Three supports hold a dish antenna off a spacecraft's wall, 120° apart. Please design one; we need three a year.

Take the wall's face as zero height, and the support's own middle as the centre. The wall offers two M8 threads, 240 mm apart, in bars bonded into it. The back of the dish's support pan lies 89.2 mm above, and is clamped by two M8 screws 70 mm apart, in line with the wall's. Those screws come from the front and reach 20 mm past the pan, where no nut can be held. The wall's screw heads are 13 mm across and need a straight driver.

At launch one support can see 3.5 kN along the line of its screws and 2.2 kN of pull away from the wall, together. Vacuum and sunlight afterwards.

Over a height of only 89 mm, two separate struts would be mostly end fittings. One arch does the same: two splayed legs from a crown, milled from 30 mm 6061-T6 plate in a single outline, then drilled and tapped in a jig and painted.

The crown is 110 mm wide and 36 thick in the middle. Its two M8 threads are 23 mm deep, so the pan's screws need no nuts. The legs spread to feet that span 280 mm, and the space between them is open to save weight.

Each foot is 14 mm thick. The side load adds 3.5 x 89/240 = 1.3 kN to half the pull, 1.1 kN, so one foot lifts with 2.4 kN. Its screw stands 16 mm outside the leg: 2,400 x 16/(30 x 14²/6) = 39 MPa.

The legs' outer edge meets the foot at 104 mm with a radius of 8, which leaves the screw head about 5 mm of room.

The model, in build123d:

```python
"""Bipod."""

from build123d import *

PITCH = {3: 0.5, 4: 0.7, 5: 0.8, 8: 1.25, 12: 1.0, 20: 1.5}  # M12 and M20 are fine threads, the others coarse
CLEAR = {3: 3.4, 4: 4.5, 5: 5.5, 8: 9}
BUS_Y = 990
BAR_SCREW = 120
DISH_RIM_Y = 1680
DISH_R = 1275
DISH_FOCUS = 900
DISH_HUB_R = 100
DISH_BANDS = 25
DISH = [(r, (r * r - DISH_HUB_R**2) / (4 * DISH_FOCUS)) for r in (DISH_HUB_R + k * (DISH_R - DISH_HUB_R) / DISH_BANDS for k in range(DISH_BANDS + 1))]
DISH_HUB_Y = DISH_RIM_Y - DISH[-1][1]
PAN_T = 2
PAN_Z = -150
BIPOD_T = 30
BIPOD_FOOT = (280, 14)
BIPOD_SCREW = 35
DISH_PAD = (BIPOD_T, 110, 8)


def tapped(d, depth, drilled=None):
    """A blind thread at each location, with its core hole."""
    CounterBoreHole((d - PITCH[d]) / 2, d / 2, depth, drilled or depth + 3 * PITCH[d])


BAR_SCREWS = [(-BAR_SCREW, 0), (BAR_SCREW, 0)]


def across(points):
    return [(v, u) for u, v in points]


WALL_LEVEL = BUS_Y - DISH_HUB_Y
BIPOD_H, BIPOD_SCREWS = PAN_Z - PAN_T - WALL_LEVEL, [(0, -BIPOD_SCREW), (0, BIPOD_SCREW)]

(span, sole), top = BIPOD_FOOT, DISH_PAD[1] / 2
with BuildPart() as arch:
    with BuildSketch(Plane.YZ):
        half = [(25, BIPOD_H - 36), (80, 0), (span / 2, 0), (span / 2, sole), (BAR_SCREW - 16, sole), (top, BIPOD_H)]
        Polygon(*half, *[(-y, z) for y, z in half[::-1]], align=None)
        fillet([v for v in vertices() if round(abs(v.X)) in (25, BAR_SCREW - 16)], 8)
    extrude(amount=BIPOD_T / 2, both=True)
    with Locations(*across(BAR_SCREWS)):
        Hole(CLEAR[8] / 2)
    with Locations(Plane.XY.offset(BIPOD_H)), Locations(*BIPOD_SCREWS):
        tapped(8, 23)

result = arch.part
```
